- The moving end of a robot: three pairs of links carry it, and it carries the tool underneath.
- Datum: centre, in the plane of three level cross pins.
- Pins: 9.96 mm across and 66 mm long, each square to a radius and 55 mm from the centre, at 120 degrees. They must not turn or slide.
- Link joints: they start 33 mm either side of each pin's middle and swing up to 28 degrees sideways.
- Tool face to ISO 9409-1-31.5-4-M5: 40 mm outside, 20 mm H7 bore, four M5 threads on a 31.5 mm circle, and a 5 mm pin hole.
- Load: 5 kg of payload. If jammed, up to 1,240 N of lift or 1,450 N of downward push in all.
- Moves at 0.65 m/s, so keep it light.
- 20 a year.

All precise features refer to one plane and one centre, so the piece is milled from a single 6061 block. The three pin eyes and the tool's pin hole are reamed in an indexing jig.

The body is a disc of 100 mm, 10 mm thick. Solid metal is added only where it works. Three lugs, 28 mm wide, reach 12 mm below the pins and surround the 10 mm eyes. They leave 19 mm of bare pin on each side before the link joints, which is room for these to swing. An M5 thread from below each lug takes a set screw that stops the pin from turning or sliding.

The boss is 40 mm across, as the tool standard asks, and ends 25 mm below the pins, 13 mm lower than the lugs, so a flat tool clears them. Its 20 mm bore runs right through. The seats are masked when it is anodised.

The model, in build123d:

```python
"""Platform. z = 0 is the plane of its three cross pins."""

import math
from dataclasses import dataclass
from build123d import *

AXES = {"A": 0, "B": 120, "C": 240}  # rear, left, right
PITCH = {3: 0.5, 4: 0.7, 5: 0.8, 6: 1.0, 8: 1.25}
LEAD_IN = 0.5
PIN_D = 10
PLATFORM_D, PLATFORM_T, PLATFORM_TOP, PLATFORM_BEVEL, JOINT_Y = 100, 10, 8, 0.8, 55
LUG_W, LUG_L, LUG_UNDER, LUG_FILLET = 28, 17, 12, 2.1
BOSS_D, BOSS_UNDER, BOSS_BORE, TOOL_CIRCLE, TOOL_PIN_D = 40, 25, 20, 31.5, 5
UNDER = (Align.CENTER, Align.CENTER, Align.MAX)
Z = Vector(0, 0, 1)


@dataclass(frozen=True)
class Bore:
    """A drilled hole from a point, with its thread, its lead-in and the drill's point."""

    at: tuple
    along: Vector
    d: float
    depth: float
    tap: float = 0
    pitch: float = 0
    tap_depth: float = 0
    point: float = 118
    mouth: float = 0
    reamed: bool = False


def tapped(at, along, size, depth, through=False, point=118):
    """A coarse metric thread; a blind one is drilled two pitches deeper."""
    pitch = PITCH[size]
    return Bore(tuple(at), along, round(size - pitch + 0.01, 1), depth if through else depth + 2 * pitch, size, pitch, depth, 180 if through else point)


def through(at, along, d, depth, mouth=0, reamed=False):
    return Bore(tuple(at), along, d, depth, point=180, mouth=mouth, reamed=reamed)


def drill(bores):
    """Cuts holes in the part that is being built."""
    for b in bores:
        rim = [(b.tap / 2, 0), (b.tap / 2, b.tap_depth), (b.d / 2, b.tap_depth)] if b.tap else [(b.d / 2 + b.mouth, 0), (b.d / 2, b.mouth)]
        tip = b.depth + b.d / 2 / math.tan(math.radians(b.point / 2))
        corners = [(0, 0), *rim, (b.d / 2, b.depth), (0, round(tip, 6))]
        corners = corners[:-3] + corners[-1:] if b.tap and b.tap_depth == b.depth else corners
        revolve(at(b.at, b.along) * Rot(0, 0, 50) * turned(corners), Axis(b.at, b.along), mode=Mode.SUBTRACT)


def at(point, up=Z, x=None):
    """A place whose z points along up."""
    return Plane(tuple(point), x_dir=x, z_dir=up).location


def face(corners):
    return Face(Wire.make_polygon(list(dict.fromkeys(corners))))


def turned(corners):
    """A half section of (radius, z) corners, ready to revolve about Z."""
    return Plane.XZ * face(corners)


def polar(radius, angle, z=0):
    return Vector(radius, 0, z).rotate(Axis.Z, angle)


def about(angle, x, y, z=0):
    return Vector(x, y, z).rotate(Axis.Z, angle)


def near(sketch, points):
    """The sketch's corners at these points."""
    return [sketch.vertices().sort_by_distance((*tuple(p)[:2], 0))[0] for p in points]


def on_axes(*points):
    return [about(angle, x, y) for angle in AXES.values() for x, y in points]


PLATFORM_UNDER = PLATFORM_TOP - PLATFORM_T
PLATFORM_BORE = through((0, 0, -BOSS_UNDER), Z, BOSS_BORE, PLATFORM_TOP + BOSS_UNDER, LEAD_IN, reamed=True)
PLATFORM_EYES = [through(about(angle, LUG_W / 2, JOINT_Y), about(angle, -1, 0), PIN_D, LUG_W, LEAD_IN, reamed=True) for angle in AXES.values()]
PLATFORM_TAPS = [tapped(p - Z * LUG_UNDER, Z, 5, LUG_UNDER - 3, through=True) for p in on_axes((0, JOINT_Y))]
TOOL_TAPS = [tapped(polar(TOOL_CIRCLE / 2, 45 + 90 * k, -BOSS_UNDER), Z, 5, 10) for k in range(4)]
TOOL_PIN = Bore((TOOL_CIRCLE / 2, 0, -BOSS_UNDER), Z, TOOL_PIN_D, 8, reamed=True)
LUG_END = JOINT_Y + PLATFORM_TOP


def lug_outlines():
    with BuildSketch() as lugs:
        with PolarLocations(LUG_END - LUG_L / 2, 3, 90):
            RectangleRounded(LUG_L, LUG_W, 1)
    return lugs.sketch


def platform_outline():
    root = math.sqrt((PLATFORM_D / 2) ** 2 - (LUG_W / 2) ** 2)
    with BuildSketch() as plan:
        Circle(PLATFORM_D / 2)
        add(lug_outlines())
        fillet(near(plan, on_axes((-LUG_W / 2, root), (LUG_W / 2, root))), LUG_FILLET)
    return plan.sketch


with BuildPart() as platform:
    extrude(Plane.XY.offset(PLATFORM_UNDER) * platform_outline(), PLATFORM_T, dir=Z)
    extrude(Plane.XY.offset(PLATFORM_UNDER) * lug_outlines(), LUG_UNDER + PLATFORM_UNDER, dir=-Z)
    Cylinder(BOSS_D / 2, BOSS_UNDER, align=UNDER)
    chamfer(platform.edges().group_by(Axis.Z)[0], LEAD_IN)
    chamfer(platform.edges().group_by(Axis.Z)[-1], PLATFORM_BEVEL)
    drill([PLATFORM_BORE, *PLATFORM_EYES, *PLATFORM_TAPS, *TOOL_TAPS, TOOL_PIN])

result = platform.part
```
